- One of four legs under a spraying drone that weighs 25 kg full.
- Fixing: two M5 studs with nuts, 142 and 158 mm from the craft's axis, under a flat plate whose lower face is 217 mm above the ground and whose edge is at 169 mm.
- Foot: on the ground between 230 and 300 mm from the axis.
- Landing: this leg's share is 6.25 kg arriving level at 1 m/s, with no lasting bend.
- One leg of each craft carries a compass module 24 mm wide on its inner face.
- Stubble, mud, fertiliser.
- 2,400 a year.

The leg must be a spring: the softer it is, the lower the peak force, as long as it doesn't yield. Steel strip would do that but would disturb the compass. I choose 7075-T6, the strong aluminium, as one strip 36 mm wide.

Bending starts at the plate's edge, about 65 mm inside the point where the foot bears. At 4 mm thick the leg gives about 13 mm in the landing and the force peaks near 600 N: 600 × 65 / 96 mm³ = 406 MPa, against about 500 at yield. A 3 mm strip would reach yield.

The strip is laser-cut, then bent twice, to a 20 mm inside radius, the least this alloy takes at this thickness. The shank splays 7° and the toe runs out flat to 260 mm, so it slides over stubble instead of digging in. Corners are rounded to 5 mm. The paint is cured cold, because an oven would soften the alloy.

The part in CadQuery (millimetres):

```python
"""Leg."""

import math
import cadquery as cq

RING_Z = 217
CLEAR = {5: 5.5}  # clearance holes
LEG_W, LEG_T, LEG_CORNER = 36, 4, 5
LEG_BEND = 20  # the least radius for 7075-T6 of this thickness
LEG_ROOT, LEG_KNEE, LEG_SPLAY, LEG_TOE = 133, 188, 7, 260
LEG_STUDS = [142, 158]


def tan(degrees):
    return math.tan(math.radians(degrees))


LEG_HEEL = LEG_KNEE + (RING_Z - LEG_T) * tan(LEG_SPLAY)

# the strip's faces meet this far to either side of the middle line's corners
miter = LEG_T / 2 * tan((90 - LEG_SPLAY) / 2)
knee_out, knee_in = (LEG_KNEE + miter, RING_Z), (LEG_KNEE - miter, RING_Z - LEG_T)
heel_in, heel_out = (LEG_HEEL + miter, LEG_T), (LEG_HEEL - miter, 0)


def edge_at(point):
    """Selects the edge across the strip at that corner of its section."""
    x, z = point
    return cq.selectors.NearestToPointSelector((x, 0, z))


leg = (
    cq.Workplane("XZ")
    .polyline([
        (LEG_ROOT, RING_Z), knee_out, heel_in, (LEG_TOE, LEG_T),
        (LEG_TOE, 0), heel_out, knee_in, (LEG_ROOT, RING_Z - LEG_T),
    ])
    .close()
    .extrude(LEG_W / 2, both=True)
    # the inside of the bends first, so that the outside has material to round
    .edges(edge_at(knee_in) + edge_at(heel_in))
    .fillet(LEG_BEND)
    .edges(edge_at(knee_out) + edge_at(heel_out))
    .fillet(LEG_BEND + LEG_T)
    .edges("|Z")
    .fillet(LEG_CORNER)
    .copyWorkplane(cq.Workplane("XY", origin=(0, 0, RING_Z)))
    .pushPoints([(x, 0) for x in LEG_STUDS])
    .hole(CLEAR[5], 2 * LEG_T)
)

result = leg
```
